Between the copper and the iron of a hoist motor we need insulation for each slot. The motor runs from a 325 V link, and its windings may reach 130 °C (class B). There are twelve slots, so 48,000 pieces a year.

From the motor's axis: the core is 45 mm long with a 48 mm bore. Its teeth are 6.5 mm wide with parallel sides, at 30° to each other. Each ends in a shoe 10 mm wide, whose underside lies at 26.25 mm. The slot's flat floor lies at 36.75 mm. Corners inside the slot have 0.5 mm radius.

At both ends of the core, a plastic spoke as wide as the tooth continues it by 3 mm, and the wire turns over that. The winding needle is 1.5 mm across and enters through the slot's mouth, 2.5 mm wide at the bore. The wound stator is dipped in varnish.

Every piece of slot wall that a wire can touch needs cover, yet each 0.1 mm of thickness costs room for copper. Polyester film of 0.25 mm insulates well, stands class B heat and keeps a crease. The blank is laser-cut and creased hot over a form, in one piece, so no joint lies under the wire.

It lines the floor, both teeth and the undersides of both shoes. From there, lips run 1.2 mm down the shoes' sides, so the innermost turns don't lie at a bare edge. The lips end about 1.6 mm short of the bore, clear of the rotor. The mouth between them is 2.8 mm wide, more than the core's own 2.5 mm, so they don't hinder the needle.

The liner is 50 mm long and stands out 2.5 mm at each end. This covers the core's sharp end edges and adds creepage distance. It stays 0.5 mm below the top of the spokes, where the wire turns over.

CAD program (build123d, mm):

```python
"""Slot liner. Covers the yoke, both teeth and their shoes, and stands out at both ends of the stack."""

from math import atan2, cos, degrees, hypot, radians, sin
from build123d import *

def polar(radius, angle, centre=(0, 0)):
    return (centre[0] + radius * cos(radians(angle)), centre[1] + radius * sin(radians(angle)))


def heading(a, b):
    return degrees(atan2(b[1] - a[1], b[0] - a[0]))


STACK_X = (-17, 28)
STACK = STACK_X[1] - STACK_X[0]
SLOTS, TOOTH_W, SHOE_W, SLOT_FLOOR, SLOT_R, COIL_R = 12, 6.5, 10, 36.75, 0.5, (26.5, 35.5)
LINER_T = 0.25
LINER_LIP = 1.2
LINER_CUFF = 2.5
SHOE_R, SLOT_HALF = COIL_R[0] - LINER_T, 180 / SLOTS


def prism(outline, start, end, at=Plane.XY, mode=Mode.ADD):
    extrude(at.offset(start) * outline, end - start, dir=at.z_dir, mode=mode)


def figure(*corners):
    """A polygon; a third number rounds that corner."""
    with BuildSketch() as outline:
        with BuildLine():
            Polyline([c[:2] for c in corners], close=True)
        make_face()
        for c in corners:
            if len(c) > 2:
                fillet(outline.vertices().sort_by_distance(c[:2])[0], c[2])
    return outline.sketch


def slot_wall(lip, less=0):
    """The corners of a slot that lies along +x, from one shoe's side at the radius lip round to the other's; less draws the wall in."""
    flank, shoe, side, inside = TOOTH_W / 2 + less, SHOE_R + less, SHOE_W / 2 + less, SLOT_R - less
    root = (SLOT_FLOOR - less - flank * sin(radians(SLOT_HALF))) / cos(radians(SLOT_HALF))
    on_tooth = [(lip, side), (shoe, side, LINER_T + less), (shoe, flank, inside), (root, flank, inside)]
    return [(*polar(hypot(u, v), s * (heading((0, 0), (u, v)) - SLOT_HALF)), *r) for s in (1, -1) for u, v, *r in on_tooth[::s]]


lip = SHOE_R - LINER_LIP
with BuildPart() as liner:
    prism(figure(*slot_wall(lip), *slot_wall(lip, LINER_T)[::-1]), -LINER_CUFF, STACK + LINER_CUFF)

result = liner.part
```
